A steel pin is cemented into a blind porcelain hole, and nothing hard may bridge the space between the pin's end and the flat of the roof. Otherwise the pin, growing with heat, would push on the roof and could crack it. Fill that space with a soft part.

The hole is 40 mm across, with a 7 mm radius where wall meets roof. The pin's end is 30 mm across and crowned at 50 mm radius; its highest point stops 3 mm below the roof. The part must stay on the pin's end while this is lowered into the hole, and then has wet cement vibrated round it. About 53 mm of pin is buried, and temperatures run from -40 to 60 °C. We build 300,000 a year and this item should cost next to nothing.

Over 100 K, 53 mm of steel grows about 0.06 mm (53 × 12 × 10⁻⁶ × 100). Any soft sheet with air in its cells can absorb that, so among these price and easy handling decide. Solid rubber can't: enclosed, it has nowhere to bulge and would push on the roof. Cork compresses without bulging sideways, which suits a part enclosed by cement. It is cut from strip on a steel-rule die.

The thickness is 3 mm, the same as the gap at the crown's top, so the disc goes in unsqueezed and does not lift the pin off its position.

The diameter is 26 mm. That is the flat part of the roof: 40 mm less two corner radii of 7 mm. A larger disc would ride up on the corner. The pin's rounded rim, outside the disc, still meets cement. The crown falls away 1.7 mm at the disc's edge, and the bed of glue that holds the disc to the pin fills that wedge. A plain round disc has no right or wrong way up.

The part in CadQuery (millimetres):

```python
"""Cushion."""

import cadquery as cq

CUSHION_D, CUSHION_T = 26, 3

result = cq.Workplane("XY").circle(CUSHION_D / 2).extrude(CUSHION_T)
```
